- Closes the service opening in a sheet-steel hood over a gantry's drive motor.
- Datum: the middle of the opening, which is 164 mm wide and 246 mm high.
- The hood has four pilot holes for 4.2 mm tapping screws, on a rectangle 188 x 270 mm about the datum.
- The flat face around it is 217 mm wide. It is free for 151 mm above and below the datum.
- Metal dust and sparks outside; the hood accelerates at 1 g.
- A fitter takes it off with one tool.
- 120 a year.

With a flat face to lie on and no load but its own weight, the cover can be a plain plate. It is laser-cut from 1.9 mm DC01 and needs no bending.

The screws stand 12 mm outside the opening. I give them the same 12 mm of metal on the outer side, which makes the plate 212 x 294 mm. It laps the opening by 24 mm all round, enough to keep dust out without a seal, and it stays on the flat face with at least 2 mm to spare at the sides.

Holes of 4.8 mm let the screws find their pilots. The plate weighs 0.9 kg, so 1 g asks about 9 N of four screws. Corners of 4 mm radius spare the fitter's hands.

CAD program (CadQuery, mm):

```python
"""Motor cover."""

import cadquery as cq

CLEARANCE = {3: 3.4, 4: 4.5, 4.2: 4.8, 5: 5.5, 6: 6.6, 8: 9, 10: 11, 16: 16.5}

SHEET = 1.9
RIM = 12
MOTOR_COVER = (188, 270)

result = (
    cq.Workplane("XY")
    .box(MOTOR_COVER[0] + 2 * RIM, MOTOR_COVER[1] + 2 * RIM, SHEET, centered=(True, True, False))
    .edges("|Z")
    .fillet(4)
    .faces(">Z")
    .workplane(origin=(0, 0, SHEET))
    .rarray(*MOTOR_COVER, 2, 2)
    .hole(CLEARANCE[4.2])
)
```
